Eight strobe lamps light the soil for a weeding robot's cameras. Two parallel bars, 75 mm apart between centres, carry them from below; design the bar, 40 a year.

Datum: the bar's middle. The lamps' M5 threads lie at x = ±117.5, ±352.5, ±587.5 and ±822.5, open downward on the bar's top face. Each lamp is 138 mm long, weighs 420 g and rests half on each bar. Its light leaves downward between the bars through a lens 47 mm wide, which must stay clear.

The bar hangs from 12 mm square steel rods that meet its top face at x = ±235 and ±705. It hangs low over the crop, so keep it within 25 mm of height. Jolts reach 5 g, and the bar gets wet and muddy.

The lamps need straightness more than strength. At 5 g half an outer lamp pulls with 10 N, 117.5 mm beyond the last rod: 1.2 N m. The bar's own end, 190 mm long and 0.2 kg, adds 10 N at 95 mm, or 0.9 N m. Together that is 2.1 N m, or 3 MPa in a 20 × 20 × 2 tube, whose rounded corners leave it a section modulus of 690 mm³. That size stays within the 25 mm of height and leaves 55 mm between the bars for the lens.

I saw it from S235 square tube, which welds to the rods. The length of 1,790 mm ends 3.5 mm beyond the outer lamps, so their ends are supported.

The screws come from below. Each lamp has a 5.5 mm hole in the top wall, and a 10 mm hole opposite lets the 8.5 mm screw head inside. The heads sit within the tube, where the crop can't catch on them. The open ends and the lower holes drain water, so no vent is drilled.

CAD program (OpenSCAD, mm):

```openscad
// Lamp bar tube.

$fn = 96;

TUBE_T = 2;
HEADS = 8;
HEAD_PITCH = 235;
HEAD_XS = [for (k = [0 : HEADS - 1]) (k - (HEADS - 1) / 2) * HEAD_PITCH];
BAR_L = 1790;
BAR_TUBE = 20;
CLEAR_5 = 5.5;
eps = 0.01;

module rounded(x, y, radius) {
    offset(r = radius) offset(delta = -radius) square([x, y], center = true);
}

// A rectangular tube along x, centred on the origin.
module tube(width, height, wall, length) {
    rotate([90, 0, 90])
        linear_extrude(height = length, center = true)
            difference() {
                rounded(width, height, 2 * wall);
                rounded(width - 2 * wall, height - 2 * wall, wall);
            }
}

difference() {
    tube(BAR_TUBE, BAR_TUBE, TUBE_T, BAR_L);
    for (x = HEAD_XS) translate([x, 0, 0]) {
        cylinder(d = CLEAR_5, h = BAR_TUBE / 2 + eps);
        // lets the screw's head through
        translate([0, 0, -BAR_TUBE / 2 - eps]) cylinder(d = 10, h = BAR_TUBE / 2 + eps);
    }
}
```
